This is the underside of the left wing of a 35 kg target drone. It gives the wing its shape and passes air loads to a plywood structure.

Datum: on the chord plane at the wing root, 38 mm behind the middle of the front spar and 13 mm ahead of that of the rear spar; x forward, s outboard, in mm.

- Leading edge: x = 180 at the root, 61 at s = 1,060. Trailing edge: −221 and −150. A 6 mm tip plate closes the end.
- Section: deepest at 34 % of the chord, 5.55 % of it plus 1 mm below the chord plane, where the upper skin joins.
- Ribs and spars lie 3.1 mm inside the outer surface. They leave at most 130 mm of skin free along the chord.
- Aileron: s = 547 to 1,007, hinged 50 mm ahead of the trailing edge.
- Servo at (−56, 602), through a 58 × 50 opening; four cover screws on 40 × 64.
- 12 mm probe at (−40, 460). Pylon posts, 12 mm square, at (95, 244) and (−30, 244). Locking screw, 9.5 mm head, at (11, 56).
- Pressure 2.7 kPa; −10 to 60 °C.
- 200 a year.

A large, shallow surface at 200 a year suits vacuum forming, and ABS survives knocks. With a 2 mm wall, the widest free strip, taken as flat, bends at about 0.0027 × 130²/(2 × 2²) = 6 MPa.

ABS grows some 3 mm per metre more than wood in the sun. The wall therefore leaves 1.1 mm of the 3.1 mm for an elastic adhesive, which lets the skin move.

The skin ends 0.1 mm short of the tip plate and 0.08 mm below the chord plane, to leave room for glue. The aileron's cut-out has 1.5 mm at each end and lies 0.8 mm ahead of the hinge line.

Holes of 20 mm let the pylon posts through, so that stores hang from the structure and don't clamp the plastic. A 13 mm hole passes the locking screw's head. Growing from mid-span in the sun, the skin shifts by up to 0.28 × 3 = 0.8 mm at the posts and 0.47 × 3 = 1.4 mm at the screw. Holes of 18 mm and 10 mm would allow only 0.7 and 0.25 mm along the span; these allow 2 and 1.75 mm. The adhesive round the posts must leave the same 20 mm free. The probe gets 12.2 mm and the cover screws 3.2 mm.

CAD program (CadQuery, mm):

```python
"""Left lower wing skin."""

import math
import cadquery as cq

BOND, SEAM_BOND = 0.1, 0.16  # glue lines: on a face, and between trimmed skins
PLY, HEAVY_PLY = 6, 12
WING_UPPER = ((0, 0), (0.008, 1.2), (0.03, 2.5), (0.08, 4.1), (0.15, 5.5), (0.24, 6.6), (0.35, 7.1), (0.47, 6.8), (0.6, 5.7), (0.72, 4.144))
WING_LOWER = ((0, 0), (0.008, 1.1), (0.03, 2.2), (0.08, 3.6), (0.15, 4.7), (0.24, 5.4), (0.34, 5.55), (0.44, 5.152))
ROOT, TIP = 0, 1060
NOSE, TAIL = (180, 61), (-221, -150)  # x at the root and at the tip
WALL = 2
EDGE = 1  # half the thickness of a trailing edge
WING_ROOT, DIHEDRAL, INCIDENCE = (-625, 158, -27), 1.7, 2.5
SURFACE_CHORD = 50
SURFACE_GAP = 1.5
AILERON = (547, 1007)
HINGE_CLEAR = 0.8
PYLON_RIB = (238, HEAVY_PLY)
JOINER_X = -613
JOINER_Z = -18
SLEEVE_D = 30
WING_SCREW_Y = 215
PROBE_X = -40
PROBE_SPAN = 460
PROBE_D = 12
COVER_SCREWS = (40, 64)
COVER_WINDOW = (58, 50)
COVER_X, COVER_SPAN = -56, 602
INSERT_X = (95, -30)
INSERT_HOLE, WING_SCREW_HOLE = 20, 13  # with room for the skin to grow along the span
X, Z = cq.Vector(1, 0, 0), cq.Vector(0, 0, 1)
SWEEP = math.atan2(TAIL[1] - TAIL[0], TIP - ROOT)


def edges_at(s):
    """x of the leading and the trailing edge at a station."""
    t = (s - ROOT) / (TIP - ROOT)
    return [a + (b - a) * t for a, b in (NOSE, TAIL)]


def aft_slope(table):
    return table[-1][1] / 100 / (1 - table[-1][0])


def foil_points(s, inset=0):
    """The lower side of a section, in its own plane, from the leading edge to where it runs straight, and the end of that straight."""
    nose, tail = edges_at(s)
    chord, slope = nose - tail, aft_slope(WING_LOWER)
    outer = [cq.Vector(nose - f * chord, -(h * chord / 100 + EDGE * min(1, (f / 0.08) ** 0.5))) for f, h in WING_LOWER]
    normals = [
        X * -1,
        *(((b - a).normalized() + (c - b).normalized()).cross(Z).normalized() for a, b, c in zip(outer, outer[1:], outer[2:])),
        cq.Vector(slope, 1).normalized(),
    ]
    drop = inset * math.hypot(1, slope) - EDGE
    end = cq.Vector(tail + drop / slope, 0) if drop > 0 else cq.Vector(tail, drop)
    return [p + n * inset for p, n in zip(outer, normals)], end


def foil_tangents(points, end):
    start = cq.Vector(0, -1) * (points[1] - points[0]).Length
    return [start, (end - points[-1]).normalized() * (points[-1] - points[-2]).Length]


def foil_height(s, x):
    points, end = foil_points(s)
    for a, b in zip(points, [*points[1:], end]):
        if b.x <= x <= a.x:
            return a.y + (b.y - a.y) * (x - a.x) / (b.x - a.x)
    return 0


def skin_section(s):
    outer, tail = foil_points(s)
    inner, end = foil_points(s, WALL)
    start_way, end_way = foil_tangents(inner, end)
    steps = [float(i) for i in range(len(outer))]
    return (
        cq.Workplane("XZ", origin=(0, s, 0))
        .spline(outer, tangents=foil_tangents(outer, tail), parameters=steps, scale=False)
        .lineTo(tail.x, tail.y)
        .lineTo(tail.x, 0)
        .lineTo(end.x, end.y)
        .lineTo(inner[-1].x, inner[-1].y)
        .spline(inner[::-1], tangents=[end_way * -1, start_way * -1], parameters=steps, scale=False)
        .close()
        .val()
    )


def panel_skin(root, tip):
    return cq.Workplane(obj=cq.Solid.makeLoft([skin_section(s) for s in (root, tip)], True))


def hinge_frame(s):
    """On the hinge axis at a station: y along it, x forward in the middle plane of the surface."""
    along = cq.Vector(TAIL[1] - TAIL[0], TIP - ROOT, 0).normalized()
    forward = (along.cross(Z) + Z * ((aft_slope(WING_UPPER) - aft_slope(WING_LOWER)) / 2)).normalized()
    origin = cq.Vector(edges_at(s)[1], s, 0) + forward * SURFACE_CHORD
    return cq.Plane(origin + along * ((s - origin.y) / along.y), forward, forward.cross(along))


def aileron_notch():
    hinge, length = hinge_frame(AILERON[0]), (AILERON[1] - AILERON[0]) / math.cos(SWEEP)
    corners = [
        hinge.toWorldCoords(p)
        for p in ((HINGE_CLEAR, -SURFACE_GAP), (HINGE_CLEAR, length + SURFACE_GAP), (-65, length + SURFACE_GAP), (-65, -SURFACE_GAP))
    ]
    return (
        cq.Workplane("XY", origin=(0, 0, -40))
        .polyline([(p.x, p.y) for p in corners])
        .close()
        .extrude(80)
        .edges("|Z")
        .fillet(1.7)
    )


def on_skin(x, s, gap=0):
    """A plane on the straight part of the lower face, with its normal into the wing."""
    slope = aft_slope(WING_LOWER)
    normal = cq.Vector(slope, -slope * math.tan(SWEEP), 1).normalized()
    return cq.Plane(cq.Vector(x, s, foil_height(s, x) - gap), X - normal * normal.x, normal)


WING_PLACE = (
    cq.Location(cq.Vector(*WING_ROOT))
    * cq.Location(cq.Vector(0, 0, 0), cq.Vector(1, 0, 0), DIHEDRAL)
    * cq.Location(cq.Vector(0, 0, 0), cq.Vector(0, 1, 0), -INCIDENCE)
)
WING_COVER = on_skin(COVER_X, COVER_SPAN)
PROBE = on_skin(PROBE_X, PROBE_SPAN, BOND)
PYLON_SPAN = PYLON_RIB[0] + PYLON_RIB[1] / 2

# The halves of a skin leave room for the solvent cement at their parting
seam = cq.Workplane("XY", origin=(-20, 530, -SEAM_BOND / 2)).box(500, 1200, 10, centered=(True, True, False))

servo_window = (
    cq.Workplane("XY", origin=(COVER_X, COVER_SPAN, 0))
    .box(*COVER_WINDOW, 80)
    .edges("|Z")
    .fillet(2)
)

# In the lower skin: servo cover, pylon inserts and the wing screw
cover_holes = (
    cq.Workplane(WING_COVER)
    .workplane(offset=-2)
    .rect(*COVER_SCREWS, forConstruction=True)
    .vertices()
    .circle(3.2 / 2)
    .extrude(7)
)
insert_holes = (
    cq.Workplane("XY", origin=(0, 0, -30))
    .pushPoints([(x, PYLON_SPAN) for x in INSERT_X])
    .circle(INSERT_HOLE / 2)
    .extrude(20)
)
wing_screw = (
    cq.Workplane("XY", origin=(JOINER_X, WING_SCREW_Y, JOINER_Z - SLEEVE_D / 2 - 20))
    .circle(WING_SCREW_HOLE / 2)
    .extrude(20)
)
wing_screw_hole = cq.Workplane(obj=wing_screw.val().moved(WING_PLACE.inverse))

probe_hole = cq.Workplane(PROBE).workplane(offset=-2).circle((PROBE_D + 0.2) / 2).extrude(7)

result = (
    panel_skin(ROOT, TIP - PLY - BOND)
    .cut(seam)
    .cut(aileron_notch())
    .cut(servo_window)
    .cut(cover_holes)
    .cut(insert_holes)
    .cut(wing_screw_hole)
    .cut(probe_hole)
)
```
